Two belt covers close the sides of a robot's wrist, and grinding dust must stay out of the belts. Design the seal under them; one shape should serve both sides, which are mirror images. That makes 600 a year.

- Datum: the wrist's tilt axis, x along the arm. The joint is 146 mm high, with a half-round front of 73 mm radius about the datum, and ends square at x = 345.
- The rim is about 8 mm wide, and 16 at the rear end.
- M5 screws pass at (−64, 0), (85, ±64) and (260, ±64), in bosses of 13 mm that reach inward from the rim.
- Cover and housing are flat, milled castings. The joint should close to about 0.8 mm.
- Some grease may reach it. Covers come off for service, and nothing may hang into the belts.

Both faces are milled flat, so a thin sheet is enough: NBR, 1 mm thick, squeezed by a fifth to 0.8. It stands grease, and it can be lifted off and used again.

The outside follows the joint exactly. The inside keeps 8 mm of width along the sides and 16 at the rear, and swells inward round the five screws. There the edge lies 57.5 mm from the centre line, or at the front from the datum, which leaves 3.75 mm of rubber inside each 5.5 mm hole. With a straight inner edge the holes would break out.

The shape is the same above and below the centre line, so turned over it fits the other side. A long, narrow outline with lobes is easy for a laser, which needs no die at this number.

CAD program (build123d, mm):

```python
"""Cover gasket."""

import math
from typing import NamedTuple
from build123d import *

SCREWS = {
    3: (0.5, 3.4, 6.5, 5.5, 2.5), 4: (0.7, 4.5, 8, 7, 3), 5: (0.8, 5.5, 10, 8.5, 4), 6: (1, 6.6, 11, 10, 5),
    8: (1.25, 9, 14, 13, 6), 10: (1.5, 11, 17.5, 16, 8), 12: (1.75, 13.5, 20, 18, 10), 16: (2, 17.5, 26, 24, 14),
}
REAM_STOCK, REAM_RUN = 0.2, 0.6


class Holes(NamedTuple):
    """Holes at `spots` of `at`, along its -z. kind: drill, tap, ream, sink for a flat floor, or way for a long twist drill.
    fine: the pitch of a thread that isn't coarse."""
    at: Plane
    spots: list
    d: float
    depth: float
    kind: str = "drill"
    through: bool = False
    fine: float = 0

    def on(self, frame):
        return self._replace(at=Plane(Location(frame) * self.at.location))

    @property
    def pitch(self):
        return self.fine or SCREWS.get(self.d, (0,))[0]

    @property
    def pilot(self):
        """The drill that goes first: its diameter and depth."""
        less, deeper = {"tap": (self.pitch, 3 * self.pitch), "ream": (REAM_STOCK, REAM_RUN)}.get(self.kind, (0, 0))
        return round(self.d - less + 0.001, 1) if less else self.d, self.depth + (0 if self.through else deeper)


class Bolts(NamedTuple):
    """Screws at `spots` of the joint face `at`. Their heads bear `grip` above it, in counterbores `sunk` deep.
    wall: the thickness of the tapped piece, where the thread runs right through it."""
    at: Plane
    spots: list
    size: int
    length: float
    grip: float
    sunk: float = 0
    wall: float = 0

    def on(self, frame):
        return self._replace(at=Plane(Location(frame) * self.at.location))

    @property
    def tapped(self):
        depth = self.wall or math.ceil(self.length - self.grip + 1.5 * SCREWS[self.size][0])
        return Holes(self.at, self.spots, self.size, depth, "tap", bool(self.wall))

    @property
    def cleared(self):
        return Holes(self.at.offset(self.grip + self.sunk), self.spots, SCREWS[self.size][1], self.grip + self.sunk, through=True)

    @property
    def sinks(self):
        return Holes(self.at.offset(self.grip + self.sunk), self.spots, SCREWS[self.size][2], self.sunk, "sink")

    @property
    def places(self):
        return [self.at.location * Pos(x, y, self.grip) for x, y in self.spots]


def frame(x0, x1, y0, y1, radius=0):
    return [(x0, y0, radius), (x1, y0, radius), (x1, y1, radius), (x0, y1, radius)]


def both_sides(half):
    """An outline that is symmetric about its x axis, from its upper half."""
    return half + [(x, -y, *rest) for x, y, *rest in reversed(half) if y]


def up(z, x=0, y=0):
    return Plane((x, y, z), (1, 0, 0), (0, 0, 1))


WRIST_R, WRIST_REAR, WRIST_SIDE = 73, 345, 81
GASKET_SHEET = 1
COVER_SCREW_OUT, COVER_SCREW_X = 64, (85, 260)
WRIST_RIM = 8
WRIST_BOSS = 13
WRIST_END_WALL = 18
COVER_BOLTS = Bolts(up(WRIST_SIDE), [(-COVER_SCREW_OUT, 0)] + [(x, y) for x in COVER_SCREW_X for y in (COVER_SCREW_OUT, -COVER_SCREW_OUT)], 5, 16, 6)


def segments(corners):
    """A closed outline through (x, y) or (x, y, radius), as lines (a, b) and arcs (a, middle, b)."""
    points, bends = [Vector(c[0], c[1]) for c in corners], []
    for k, p in enumerate(points):
        radius = corners[k][2] if len(corners[k]) > 2 else 0
        if not radius:
            bends.append((p,))
            continue
        a, b = (points[k - 1] - p).normalized(), (points[(k + 1) % len(points)] - p).normalized()
        half = math.acos(max(-1, min(1, a.dot(b)))) / 2
        leg = radius / math.tan(half)
        bends.append((p + a * leg, p + (a + b).normalized() * (radius / math.sin(half) - radius), p + b * leg))
    out = []
    for bend, following in zip(bends, bends[1:] + bends[:1]):
        out += [bend] * (len(bend) > 1) + [(bend[-1], following[0])] * ((bend[-1] - following[0]).length > 1e-6)
    return out


def outline(corners, at=Plane.XY):
    edges = [(Edge.make_line if len(s) == 2 else Edge.make_three_point_arc)(*s) for s in segments(corners)]
    return at * Face(Wire(edges))


def wrist_outline(inset=0, rear=0, corner=0):
    r = WRIST_R - inset
    return [(-r, -r, r), (WRIST_REAR - rear, -r, corner), (WRIST_REAR - rear, r, corner), (-r, r, r)]


def blank(corners, thickness, holes=(), windows=(), z=0):
    """A flat piece with round holes (x, y, d) and windows."""
    with BuildPart() as part:
        with BuildSketch(up(z)):
            add(outline(corners))
            for x, y, d in holes:
                with Locations((x, y)):
                    Circle(d / 2, mode=Mode.SUBTRACT)
            for window in windows:
                add(outline(window), mode=Mode.SUBTRACT)
        extrude(amount=thickness, dir=(0, 0, 1))
    return part.part


def clear(bolts):
    return [(x, y, SCREWS[bolts.size][1]) for x, y in bolts.spots]


def cover_gasket_flat():
    edge, rear, lobe = WRIST_R - WRIST_RIM, WRIST_REAR - WRIST_END_WALL + 2, COVER_SCREW_OUT - WRIST_BOSS / 2
    half = [(-lobe, 7, 3), (-edge + 1, 14), (-edge + 9, 37), (-37, edge - 9), (-8, edge)]
    for x in COVER_SCREW_X:
        half += [(x - 12, edge), (x - 5, lobe, 4), (x + 5, lobe, 4), (x + 12, edge)]
    return wrist_outline(), GASKET_SHEET, clear(COVER_BOLTS), [both_sides([*half, (rear, edge, 5)])]


result = blank(*cover_gasket_flat())
```
